Design the metal core of a hand knob. The knob is ABS, 42 mm long and hollow, and is moulded over this core, which may fill its hub from 18.5 mm inside the open end to 2.5 mm below the outer face. A 3 mm hole on the knob's axis runs on from there through the outer face. The finished knob is then pressed on a steel or brass shaft end with a straight knurl, 6.08 mm in diameter and 15 mm long, up to a shoulder behind the knurl.

A strong hand puts 3.5 N m on the knob and also pulls at it. Neither joint may slip or creep over years of indoor use. Each microscope has five such knobs, so we need 15,000 a year.

ABS pressed directly on a knurl would creep and loosen, so a brass bush takes the press fit. It is turned from bar: 10 mm in diameter, 21 mm long, with a 6 mm bore. The shaft's knurl is 0.08 mm larger than the bore, so it grips when it is pressed in.

At the bore, 3.5 N m is 1,170 N on a 3 mm radius. Over 15 mm of length that is about 4 MPa of shear.

The outside is knurled to pass the torque to the plastic. There the same torque gives about 1 MPa. A groove 3 mm wide and 0.7 mm deep fills with ABS and stops the bush from pulling out; 1.3 mm of brass remains under it. The bore goes right through, so a pin can hold the bush in the mould, and air escapes when the shaft is pressed in. Tumbling removes the burrs, and no coating is needed.

The model, in CadQuery:

```python
"""Knob insert. Z = 0 is its end toward the knob's open end, 18.5 mm inside that; Z points to the outer face."""

import cadquery as cq

WALL = 2.5
KNOB_L = 42
KNOB_HUB = 18.5
KNOB_BORE = 6
INSERT_D = 10
INSERT_L = KNOB_L - WALL - KNOB_HUB
INSERT = [(INSERT_D, 0), (INSERT_D, 9), (INSERT_D - 1.4, 9), (INSERT_D - 1.4, 12), (INSERT_D, 12), (INSERT_D, INSERT_L)]
INSERT_BORE = [(KNOB_BORE, 0), (KNOB_BORE, INSERT_L)]

result = (
    cq.Workplane("XZ")
    .polyline([(d / 2, z) for d, z in INSERT + INSERT_BORE[::-1]])
    .close()
    .revolve(360, (0, 0, 0), (0, 1, 0))
)
```
